- Job: carries a turning treat box, guides treats to the outlet, and ties the robot's two end plates together.
- Datum: the box's axis at mid-length. x runs along it, z out of the loading opening, y across.
- Box: radius 25 at the middle, 18.5 at x = ±34. A soft flap round its hole stands 0.7 out. Its driven peg, x = 34 to 38, sweeps radius 7.4 and may leave only toward +z.
- Sockets: 6 mm stems leave at both ends. The one at +x turns; the other has a flat 2.2 off centre and stands still. Flanges are 15 across, their backs at x = ±40.1.
- End plates: inner faces at x = ±53, screws at (y, z) = (-29, -10) and (30.5, 2).
- Gearmotor: 12 × 10 face at x = 41, z = -33, M1.6 holes 9 apart, boss 4. Tooth force up to 3 N.
- Angle sensor: 2.4 thick, outside the +x end, 2 mm holes at y = ±9.
- Outlet in the shell: near z = -46, y = -16 to 1, about 26 wide; treats to 12 mm.
- Shell inside: radius 39.8 about y = 1, z = -7.4 at mid-length.
- Service pocket in the shell: up to 39.7 wide about x = 0; its wall lies at y = 27.9 from z = 9 to 22.
- Hinge lugs of the loading cover: x = ±6.7 to ±10.5; at z = 13 they lie beyond y = -30.
- Crumbs must stay off the electronics below. 20,000 a year.

Trough, chute, bearings and motor mount must keep their places to each other, so I make them one ABS moulding. The core draws trough and chute along z; side cores form the outsides of the ends.

The trough follows the box with 1 mm of gap and a 1.6 mm wall; the flap runs 0.3 mm clear. The chute narrows to no less than 14.7 mm, which passes a 12 mm treat. A deck and two end walls reach to 0.4 mm from the shell and keep crumbs above. The service pocket's wall lies at y = 27.9: a deck that ended there would have no gap, and the trough's full wall would come within 0.1 mm, so ordinary moulding spread could jam them and hold the shell off. So all that lies beyond y = 27.5 is cut away there, from z = 8 up and over a width of 40.2 mm. That gives the pocket's wall its 0.4 mm too, and the trough's wall keeps 1.3 mm.

At the driven end, a U-shaped guide of 7.7 mm radius surrounds the peg's 7.4 mm sweep. It is open toward z, so the peg lifts out at the loading angle and is shut in at others. The turning stem has a 6.2 mm round seat; the standing one has a seat with a flat.

Posts 10 mm long reach the end plates, with 1.7 mm pilots for thread-forming screws. The motor's ear is 2 mm thick, with screw seats sunk 0.5 mm. Two pairs of prongs underneath hold leads.

The part in build123d (millimetres):

```python
"""Cradle."""

import math
from functools import cache
from build123d import *

LIFT, WALL = 3, 2.2
BARREL = [(0, 42, LIFT), (5, 41.9, LIFT), (10, 41.5, LIFT), (15, 40.9, LIFT), (20, 40.1, LIFT), (25, 39.1, LIFT),
          (30, 38.1, LIFT), (35, 37.5, LIFT), (40, 38.7, 2.6), (45, 42.6, 1.4), (50, 47.7, 0)]
RIM_X = 53
BOX_Y, BOX_Z, BOX_TILT = 5, 8.5, 40  # the cradle opens upward and to the rear
BOX_R, BOX_END_R, BOX_HALF = 25, 18.5, 34
GUIDE_R = 7.7
GUIDE_X = 35.6
TROUGH_GAP, CRADLE_WALL, DECK = 1, 1.6, 13
EAR_X, CRADLE_X, JOURNAL_D = 41, 43, 6
CRADLE_POSTS = [(-29, -10), (30.5, 2)]  # across and out of the cradle's opening
POT_PEGS, POT_FORK = [(-9, 0), (9, 0)], [(13.6, -4.5), (12.4, -7.8)]
FORK_X, FORK_ACROSS, FORK_OUT = 24, 12.5, -28  # where the motors' leads are held under the trough
HINGE_Z = 42.3
KNUCKLE_R = 2.4
TONGUE_X = 6.5
LUG_X = 10.4
POCKET_W = 36
MODULE = 0.5
PINION_TEETH = 30
BOX_TEETH = 102
BOX_CENTRES = MODULE * (PINION_TEETH + BOX_TEETH) / 2
MOTOR_W = 12
MOTOR_HOLES = 9
MOTOR_BOSS = 4
MOTOR_SEAT_D = 3.6
MOTOR_SEAT_DEPTH = 0.5
PLATE_X = RIM_X
POT_T = 2.4
SCREW_PILOT = 1.7
BOSS_D = 5
FAR, DRAFT = 200, 0.012
IN_CRADLE = Location((0, BOX_Y, BOX_Z), (BOX_TILT - 90, 0, 0))  # its z points out of the trough, at the cover


def polar(r, angle):
    return r * math.cos(math.radians(angle)), r * math.sin(math.radians(angle))


def at_x(x):
    return Plane.YZ.offset(x)


def at_z(z):
    return Plane.XY.offset(z)


def slab(x=(-FAR, FAR), y=(-FAR, FAR), z=(-FAR, FAR)):
    (x0, x1), (y0, y1), (z0, z1) = sorted(x), sorted(y), sorted(z)
    return Solid.make_box(x1 - x0, y1 - y0, z1 - z0, Plane((x0, y0, z0)))


def turned(profile, axis=Axis.Z):
    """A solid of revolution from (radius, height) corners."""
    with BuildPart() as part:
        with BuildSketch(Plane.XZ if axis == Axis.Z else Plane.XY):
            with BuildLine():
                Polyline(*(p if axis == Axis.Z else p[::-1] for p in profile), close=True)
            make_face()
        revolve(axis=axis)
    return part.part


def wedge(half, at):
    """A slab across x that is twice half thick at the height at, and thicker upward by the draft."""
    with BuildPart() as part:
        for z in (at - 45, at + 45):
            with BuildSketch(at_z(z)):
                Rectangle(2 * (half + DRAFT * (z - at)), FAR)
        loft(ruled=True)
    return part.part


def rod(y, z, d, x0, x1):
    return Solid.make_cylinder(d / 2, abs(x1 - x0), Plane((min(x0, x1), y, z), z_dir=(1, 0, 0)))


def pilot(x, y, d, mouth, end):
    """A drafted hole along z for a thread-forming screw."""
    return Solid.make_cone(d / 2 + 0.02, d / 2 + 0.02 - 0.01 * abs(end - mouth), abs(end - mouth), Plane((x, y, mouth), z_dir=(0, 0, end - mouth)))


def lofted(rows, inset, side, past=0.0):
    """Circles through the rows for the front (-1) or rear (1) half, inset square to the surface; past draws the ends further out."""
    rows = [(-x, r, z) for x, r, z in rows[:0:-1]] + rows
    with BuildPart() as part:
        for k, (x, r, z) in enumerate(rows):
            a, b = rows[max(k - 1, 0)], rows[min(k + 1, len(rows) - 1)]
            slope = (b[1] - a[1]) / (b[0] - a[0])
            more = math.copysign(past, x) if k in (0, len(rows) - 1) else 0
            with BuildSketch(Plane((x + more, 0, z), x_dir=(0, -side, 0), z_dir=(1, 0, 0))):
                Circle(r + more * slope - inset * math.hypot(1, slope))
        loft()
    return part.part


@cache
def skin(inset=0.0, side=1):
    return lofted(BARREL, inset, side)


def box_radius(x):
    return BOX_R - (BOX_R - BOX_END_R) * (x / BOX_HALF) ** 2


def trough(wall, end):
    """A U about the box, open along z."""
    with BuildPart() as part:
        for k in range(-4, 5):
            x = end * k / 4
            r = box_radius(x) + TROUGH_GAP + wall
            (y, z), top = polar(r, -1), 40
            with BuildSketch(at_x(x)):
                with BuildLine():
                    ThreePointArc((-y, z), (0, -r), (y, z))
                    Polyline((y, z), (y + 0.7, top), (-y - 0.7, top), (-y, z))
                make_face()
        loft()
    return part.part


def chute(wall=0.0):
    with BuildPart() as part:
        for z, roof, floor, w in ((-14, -15.6, 9.2, 23.6), (-52, -15.1, -0.4, 22.3)):
            with BuildSketch(at_z(z + (1 if not wall else 0))):
                with Locations((0, (roof + floor) / 2)):
                    RectangleRounded(w + 2 * wall, floor - roof + 2 * wall, 4.5 + wall)
        loft(ruled=True)
    return part.part


def between_end_walls():
    return wedge(EAR_X - 0.5, 0)


def between_ears():
    return Rot(180, 0, 0) * wedge(EAR_X, BOX_CENTRES - 2.5)


def guide_pocket():
    """The hollow outside the end wall, under the drive socket's guide."""
    inner, outer, start = GUIDE_R + CRADLE_WALL, box_radius(CRADLE_X) + TROUGH_GAP, GUIDE_X + CRADLE_WALL
    with BuildPart() as part:
        for x, half in ((start, GUIDE_R - 0.3), (CRADLE_X + 1, GUIDE_R - 0.2)):
            with BuildSketch(at_x(x)):
                Rectangle(2 * half, outer + 1, align=(Align.CENTER, Align.MAX))
        loft(ruled=True)
        add(turned([(inner + 0.1, start), (outer - 0.1, start), (outer, CRADLE_X + 1), (inner, CRADLE_X + 1)], Axis.X), mode=Mode.INTERSECT)
    return part.part


def journal_seat(side):
    """Round for the drive socket (1); with a flat for the idle socket (-1), which stands still."""
    seat = rod(0, 0, JOURNAL_D + 0.2, side * (EAR_X - 2), side * CRADLE_X)
    return seat if side > 0 else seat & slab(z=(-FAR, SOCKET_FLAT + 0.05))


SOCKET_FLAT = 2.2

side, wide, under_deck = BOX_R + TROUGH_GAP + CRADLE_WALL - 0.1, 45, DECK - CRADLE_WALL  # side: 0.4 short of the service pocket's wall
with BuildPart() as guide:  # a U that is open toward the cover
    for z, more in ((2, 0), (-22, 0.4)):
        with BuildSketch(at_z(z)):
            with Locations((CRADLE_X, 0)):
                Rectangle(CRADLE_X - GUIDE_X + more, 2 * (GUIDE_R + CRADLE_WALL + more), align=(Align.MAX, Align.CENTER))
    loft(ruled=True)
    add([rod(0, 0, 2 * GUIDE_R, 0, CRADLE_X), slab(y=(-GUIDE_R, GUIDE_R), z=(0, FAR))], mode=Mode.SUBTRACT)
with BuildPart() as deck:  # it closes on the shells, round the service pocket and the hinge's lugs, and keeps crumbs from the boards
    add(slab((-CRADLE_X, CRADLE_X), (-wide, wide), (under_deck, DECK)))
    add([slab((s * (TONGUE_X - 0.1), s * (LUG_X + 0.6)), z=(HINGE_Z - KNUCKLE_R - 0.5, FAR)).moved(IN_CRADLE.inverse()) for s in (1, -1)], mode=Mode.SUBTRACT)
with BuildPart() as room:
    add(trough(0, EAR_X + 1))
    add(between_end_walls(), mode=Mode.INTERSECT)
    add(guide.part, mode=Mode.SUBTRACT)
with BuildPart() as end_walls:  # they rise to the shell
    add(slab((-CRADLE_X, CRADLE_X), (-wide, wide), (DECK, DECK + 20)))
    add(between_end_walls(), mode=Mode.SUBTRACT)
with BuildPart() as ears:  # for the end plates' posts and for the box motor
    for s in (1, -1):
        with BuildSketch(at_x(s * CRADLE_X)):
            for y, z in CRADLE_POSTS:
                SlotCenterPoint((0.75 * y, 0.75 * z), (y, z), 7)
        extrude(amount=-3 * s)
    with BuildSketch(at_x(CRADLE_X)):
        with Locations((0, -BOX_CENTRES + 7.5)):
            RectangleRounded(MOTOR_W + 3, 23, 2)
        with Locations((0, -BOX_CENTRES - 4)):
            SlotCenterToCenter(8, MOTOR_BOSS + 0.05, rotation=90, mode=Mode.SUBTRACT)
        with Locations((-MOTOR_HOLES / 2, -BOX_CENTRES), (MOTOR_HOLES / 2, -BOX_CENTRES)):
            Circle(0.9, mode=Mode.SUBTRACT)
    extrude(amount=-3)
    add([rod(s * MOTOR_HOLES / 2, -BOX_CENTRES, MOTOR_SEAT_D, CRADLE_X - MOTOR_SEAT_DEPTH, CRADLE_X) for s in (1, -1)], mode=Mode.SUBTRACT)
    add(between_ears(), mode=Mode.SUBTRACT)
with BuildPart() as forks:
    with BuildSketch(at_z(-14)):
        with Locations(*((s * FORK_X, FORK_ACROSS + k * 1.8) for s in (1, -1) for k in (1, -1))):
            Rectangle(3, 1.6)
    extrude(amount=FORK_OUT - 2.5 + 14, taper=0.55)
with BuildPart() as cradle:
    add(trough(CRADLE_WALL, CRADLE_X))
    add(slab(z=(DECK, FAR)), mode=Mode.SUBTRACT)
    add([deck.part, end_walls.part])
    add(slab((-POCKET_W / 2 - 2.1, POCKET_W / 2 + 2.1), (side, FAR), (8, FAR)), mode=Mode.SUBTRACT)  # deck and trough both clear the service pocket
    add(chute(CRADLE_WALL))
    add(skin(WALL + 0.4).moved(IN_CRADLE.inverse()), mode=Mode.INTERSECT)
    add([ears.part, forks.part])
    for s in (1, -1):
        with BuildSketch(at_x(s * CRADLE_X)):
            with Locations(*CRADLE_POSTS):
                Circle(BOSS_D / 2 + 0.15)
        extrude(amount=s * (PLATE_X - CRADLE_X), taper=1)
    add([rod(y, z, 1.9, CRADLE_X, CRADLE_X + POT_T) for y, z in POT_PEGS + POT_FORK])
    add([room.part, chute()], mode=Mode.SUBTRACT)
    add([journal_seat(1), journal_seat(-1), guide_pocket()], mode=Mode.SUBTRACT)
    add([Location((0, y, z), (0, s * 90, 0)) * pilot(0, 0, SCREW_PILOT, PLATE_X, PLATE_X - 8.5) for y, z in CRADLE_POSTS for s in (1, -1)], mode=Mode.SUBTRACT)

result = cradle.part
```
